Under the frame of a workshop refrigerant cart, this bracket carries both wheels and the tank's scale; 2,000 are needed a year. Measured from the ground, the centreline and the axle line, it meets the undersides of two 31.75 mm frame tubes, axes 236.3 mm high and 229 mm out, and holds M12 axle bolts 101.6 mm high for wheels centred 283 mm out, whose hubs begin 259 mm out and which take 441 N each when a cart of at most 90 kg is tipped onto them. The scale's seat stands on it 69.8 mm high and 95 mm left of centre, with M6 bolts 2.5 mm ahead of the axle line and 12.5 mm behind it; an M6 overload screw rises on the centreline, 5 mm behind the axle line; and a pump tray with a 35 mm deep rib joins it 25.4 mm ahead.

The wheels and the scale all need one stiff seat, so a single strip of S235, 50.8 × 4.76 mm, is laser-cut and bent to a U. Its legs rise 164 mm to the frame tubes and hold both axle bolts in 12.5 mm holes. Their outer faces are 495.5 mm apart, which leaves 11 mm a side for the axle nuts inside the wheels.

Each wheel stands 38 mm outside the middle of its leg. If the leg took all of that moment at its axle hole, the stress would be 441 N × 38 mm / 145 mm³ = 116 MPa, against a yield of 235 MPa.

The base lies flat under the scale's seat, and the tray's rib along its front edge keeps it straight there. Two 6.6 mm holes pass the scale's bolts. The overload screw has its own M6 thread, nearly five turns in the 4.76 mm thickness, so its height can be set. Two 9 mm holes lie 171 mm either side of centre.

The model, in OpenSCAD:

```openscad
// Axle bracket. The origin is on the centreline and the axle line, at the underside of the base,
// 65 mm above the ground; x points right, y ahead and z up.

$fn = 96;
eps = 0.01;

SIDES = [-1, 1];
BAR_T = 4.76;
CLEAR_6 = 6.6;
CLEAR_8 = 9;
CLEAR_12 = 12.5;
M6 = 6;
TUBE_D = 31.75;
TUBE_R = TUBE_D / 2;
RAIL_X = 229;
RAIL_Z = 268;
LOOP_Z = RAIL_Z - TUBE_D;
BRACKET_X = 243;
BRACKET_W = 50.8;
BRACKET_Z = 65;
BRACKET_HOLE_X = 171;
BRACKET_TOP = LOOP_Z - sqrt(pow(TUBE_R, 2) - pow(BRACKET_X - RAIL_X, 2));
WHEEL_R = 101.6;
AXLE_Y = -142;
CELL_SPAN = 106;
CELL_PITCH = 15;
CELL_X = -42;
CELL_Y = -147;
CELL_FIXED = [for (s = SIDES) [CELL_X - CELL_SPAN / 2, CELL_Y + s * CELL_PITCH / 2]];
STOP_AT = [CELL_X + 42, CELL_Y];

x = BRACKET_X + BAR_T;
top = BRACKET_TOP - BRACKET_Z;
bend_r = 5;  // inside radius

// A hole up along z from the origin, open at both ends.
module drill(d, depth) {
    translate([0, 0, -eps])
        cylinder(d = d, h = depth + 2 * eps);
}

// A rectangle from z0 to z1 with its two lower corners rounded.
module trough(half_width, z0, z1, r) {
    hull() {
        for (s = SIDES)
            translate([s * (half_width - r), z0 + r])
                circle(r);
        translate([-half_width, z0 + r])
            square([2 * half_width, z1 - z0 - r]);
    }
}

// Flat bar folded up at both ends.
module folded_bar() {
    rotate([90, 0, 0])
        linear_extrude(height = BRACKET_W, center = true)
            difference() {
                trough(x, 0, top, bend_r + BAR_T);
                trough(x - BAR_T, BAR_T, top + 1, bend_r);
            }
}

module bracket() {
    difference() {
        folded_bar();

        // axle
        translate([-x, 0, WHEEL_R - BRACKET_Z])
            rotate([0, 90, 0])
                drill(CLEAR_12, 2 * x);

        for (s = SIDES)
            translate([s * BRACKET_HOLE_X, 0, 0])
                drill(CLEAR_8, BAR_T);

        for (p = CELL_FIXED)
            translate([p[0], p[1] - AXLE_Y, 0])
                drill(CLEAR_6, BAR_T);

        // overload stop
        translate([STOP_AT[0], STOP_AT[1] - AXLE_Y, 0])
            drill(M6, BAR_T);
    }
}

bracket();
```
